- Housing over the left front corner of a vehicle's frame, between a camera holder and an end cap. Datum: the centre of the camera's face; distances run back from it.
- Holder and cap are flat ovals, 132 × 42 mm. The holder ends at 28 mm, the cap starts at 190 mm; both may plug in.
- Inside lies a steel plate, 112 mm wide and 8 mm thick, 6 to 14 mm above centre, from 34 to 187 mm.
- A 50 mm bearing barrel hangs from it, 27 mm outboard at 63 mm. The nut on top must be reachable; a rubber cap for a 29 mm hole closes that opening.
- A 30 mm square tube rises to the plate from below and inboard, its front face at 143 mm. The camera's cable leaves that face through a grommet, which stands 2 mm proud. A 4 mm gusset fills the corner outboard of the tube, at 165 mm; at the housing's floor it reaches to 21 mm inboard of centre.
- Screws from below: two M3 at 38 mm, 7 mm to each side; one 2.9 mm at 183 mm, 7 mm inboard.
- The frame is welded before this part goes on. 60 a year.

The frame is finished first, so the housing has to slide on from the front. It is an open oval sleeve, 162 mm long, and its cut-outs for the frame run out through the rear rim.

One is a 52 mm slot underneath for the bearing barrel, with 1 mm to spare on each side. The other removes the lower inboard corner from 139.5 mm back, 3.5 mm ahead of the rising tube. On top there is only the 29 mm hole over the swivel nut.

At 60 a year I print it, in ASA, which is tough enough for knocks at shin height. It stands on its front rim: the walls rise straight, and the slots are open at the top of the print, so it needs no support.

The wall is 2.5 mm. Inside, that leaves 127 × 37 mm, enough for the plate with 0.7 mm at its upper corners. Three 3.4 mm holes underneath pass the screws.

The model, in CadQuery:

```python
"""Left pod."""

import cadquery as cq

CLEAR = {3: 3.4, 4: 4.5, 5: 5.5, 6: 6.6, 8: 9}  # ISO 273 medium
SWIVEL_X = 319
SWIVEL_Y = -499
HEAVY = (30, 2.5, 4)
TUBE = HEAVY[0]
BAR_Y = -404
POD_W = 132
POD_H = 42
POD_L = 194
POD_WALL = 2.5
POD_X = 292
POD_Y = -562
NOSE_L, NOSE_SCREW_X, NOSE_SCREW_Y, CAP_T, CAP_SCREW_Y = 28, 7, 38, 4, 183
SOCKET_D = 50
STEM_PORT_D = 29

sleeve = (
    cq.Workplane("XZ", origin=(0, NOSE_L, 0))
    .slot2D(POD_W, POD_H)
    .slot2D(POD_W - 2 * POD_WALL, POD_H - 2 * POD_WALL)
    .extrude(-(POD_L - NOSE_L - CAP_T))
)

swivel = (SWIVEL_X - POD_X, SWIVEL_Y - POD_Y, 0)
stem_port = cq.Workplane("XY", origin=swivel).circle(STEM_PORT_D / 2).extrude(POD_H)

# for the bearing barrel
barrel_slot = (
    cq.Workplane("XY", origin=(swivel[0], POD_L, 0))
    .slot2D(2 * (POD_L - swivel[1]) + SOCKET_D + 2, SOCKET_D + 2, 90)
    .extrude(-POD_H)
)

bar_y = BAR_Y - TUBE / 2 - 3.5 - POD_Y
bar_notch = cq.Workplane("XY", origin=(-POD_W, bar_y, -POD_H)).box(
    POD_W - 14, POD_L - bar_y, POD_H - 2, centered=False
)

screws = (
    cq.Workplane("XY")
    .pushPoints(
        [
            (-NOSE_SCREW_X, NOSE_SCREW_Y),
            (NOSE_SCREW_X, NOSE_SCREW_Y),
            (-NOSE_SCREW_X, CAP_SCREW_Y),
        ]
    )
    .circle(CLEAR[3] / 2)
    .extrude(-POD_H)
)

result = sleeve.cut(stem_port).cut(barrel_slot).cut(bar_notch).cut(screws)
```
